- Anchors a 19 mm cable harness where it enters and leaves a robot's upper arm, so that joint motion doesn't pull on the run between.
- Two per robot, 800 a year, the same piece in both places.
- Datum: the plate's centre, x along the harness.
- Two bought saddle clips, 12 mm wide, hold the harness at x = ±24. Each has two M4 screws 40 mm apart.
- It lies on a milled floor in a recess, which ends in a half round of 30 mm radius about a point at x = 24 to 27.
- At one place it covers a 28 mm bore centred at (−2, −3). A stop pin is driven out there after an overrun, so the plate must come off easily.

This is a flat plate of S235, laser cut, tapped and painted. Four M4 threads at (±24, ±20) take the saddles. At 5 mm thick they have seven turns, and the short saddle screws don't reach the floor below.

The plate is 76 × 53 mm. Its two corners toward the recess's round end have a 12 mm radius, which leaves about 3 mm to the cast wall; the other two have 5 mm.

Two M5 screws hold it down, so it comes off quickly when the stop pin has to be changed. They stand at x = 8, y = ±21, between the saddles and clear of the harness. On the centre line, the lower thread would have only 1.5 mm of metal to the 28 mm bore; 8 mm along it has 4 mm.

The model, in build123d:

```python
"""Clamp plate."""

import math
from typing import NamedTuple
from build123d import *

J2_OUT, J2_HIGH = 170, 385
ARM_LEAN = 10
GROUND = Location()
SIDE = Location(Plane.XZ)
SHOULDER = SIDE * Pos(J2_OUT, J2_HIGH)
ARM = SHOULDER * Rot(Z=90 + ARM_LEAN)
DRAFT = 1.5
PITCH = {3: 0.5, 4: 0.7, 5: 0.8, 6: 1, 8: 1.25, 10: 1.5, 12: 1.75}
CLEARANCE = {3: 3.4, 4: 4.5, 5: 5.5, 6: 6.6, 8: 9, 10: 11, 12: 13.5}
COUNTERBORE = {3: 6.5, 4: 8, 5: 10, 6: 11, 8: 15, 10: 18}


class Screws(NamedTuple):
    """A set of screws: their heads bear on the plane `at`, and their threads begin `grip` under it."""
    name: str
    at: Location
    spots: list
    d: int
    length: int
    grip: float
    standard: str = "ISO4762"

    def places(self, piece=GROUND, below=0):
        return [piece.inverse() * self.at * Pos(x, y, -below) for x, y in self.spots]


def corners(x, y):
    return [(x, y), (-x, y), (-x, -y), (x, -y)]


RECESS_FLOOR = 108
CLAMP_L, CLAMP_W, CLAMP_T, CLAMP_FIXING, CLAMP_SADDLE = 76, 53, 5, 8, 24
CLAMP_PLATE = [(u * (CLAMP_L / 2 - r), v * (CLAMP_W / 2 - r), r) for (u, v), r in zip(corners(1, 1), (12, 5, 5, 12))]  # rounder where the recess narrows
LOW_CLAMP, HIGH_CLAMP = ARM * Pos(113, 9, RECESS_FLOOR) * Rot(Z=-2), ARM * Pos(518, 18, RECESS_FLOOR) * Rot(Z=180 - ARM_LEAN)
THICK_SADDLE = 40
SADDLE_T = 1.5
CLAMP_SCREWS = [Screws(name, at * Pos(Z=CLAMP_T), [(CLAMP_FIXING, -21), (CLAMP_FIXING, 21)], 5, 12, CLAMP_T) for name, at in (("Lower clamp screw", LOW_CLAMP), ("Upper clamp screw", HIGH_CLAMP))]
THICK_SADDLE_SCREWS = [Screws(name, at * Pos(Z=CLAMP_T + SADDLE_T), corners(CLAMP_SADDLE, THICK_SADDLE / 2), 4, 6, SADDLE_T, "ISO7380") for name, at in (("Lower harness screw", LOW_CLAMP), ("Upper harness screw", HIGH_CLAMP))]


def tangents(circles, inset=0.0):
    """Round circles (x, y, r) anticlockwise, r < 0 for a hollow: for each, its radius and the normals where the outline comes and leaves."""
    normals = []
    for (x0, y0, r0), (x1, y1, r1) in zip(circles, [*circles[1:], circles[0]]):
        normals.append(math.atan2(y1 - y0, x1 - x0) - math.acos((r0 - r1) / math.hypot(x1 - x0, y1 - y0)))
    return [(x, y, r - inset, normals[k - 1], normals[k]) for k, (x, y, r) in enumerate(circles)]


def outline(circles, inset=0.0, z=0.0):
    """The face inside arcs and their tangents."""
    arcs = []
    for x, y, r, a, b in tangents(circles, inset):
        turn = (b - a) % math.tau - math.tau * (r < 0)
        arcs.append([Vector(x + r * math.cos(t), y + r * math.sin(t), z) for t in (a, a + turn / 2, b)])
    return Face(Wire([e for arc, following in zip(arcs, arcs[1:] + arcs[:1]) for e in (Edge.make_three_point_arc(*arc), Edge.make_line(arc[2], following[0]))]))


def boss(r, z0, z1, at=GROUND, draft=DRAFT):
    """A round boss from z0 to z1 that narrows by its draft."""
    plane = Plane((0, 0, z0), z_dir=(0, 0, 1 if z1 > z0 else -1))
    tip = r - abs(z1 - z0) * math.tan(math.radians(draft))
    return at * (Solid.make_cone(r, tip, abs(z1 - z0), plane) if draft else Solid.make_cylinder(r, abs(z1 - z0), plane))


def rod(d, z0, z1, at=GROUND):
    return boss(d / 2, z0, z1, at, 0)


def turned(profile, at=GROUND):
    """A solid of revolution about z from its half section (r, z)."""
    return at * Solid.revolve(Face(Wire.make_polygon([(r, 0, z) for r, z in profile])), 360, Axis.Z)


def tapped(d, depth, at, pitch=None):
    """A blind tapped hole: the thread at its major diameter, and the tap drill's run beyond it."""
    pitch = pitch or PITCH[d]
    core, end = round(d - pitch + 0.01, 1) / 2, depth + 2 * pitch
    return turned([(0, 0.5), (0, -end), (core, -end), (core, -depth), (d / 2, -depth), (d / 2, 0.5)], at)


def thread_depth(screws):
    return screws.length - screws.grip + 2 * PITCH[screws.d]


def tap(piece, *sets, through=0):
    """Tapped holes for these screws: blind, or through a wall of that thickness."""
    add([rod(s.d, -through, 0.5, at) if through else tapped(s.d, thread_depth(s), at) for s in sets for at in s.places(piece, s.grip)], mode=Mode.SUBTRACT)


def drill(piece, *sets, sink=0):
    """Clearance holes for these screws, counterbored `sink` above their heads' faces."""
    for s in sets:
        add([rod(CLEARANCE[s.d], -s.grip - 0.5, 0.5, at) for at in s.places(piece)], mode=Mode.SUBTRACT)
        if sink:
            add([rod(COUNTERBORE[s.d], 0, sink, at) for at in s.places(piece)], mode=Mode.SUBTRACT)


with BuildPart() as plate:
    extrude(outline(CLAMP_PLATE), CLAMP_T)
    drill(LOW_CLAMP, CLAMP_SCREWS[0])
    tap(LOW_CLAMP, THICK_SADDLE_SCREWS[0], through=CLAMP_T)

result = plate.part
```
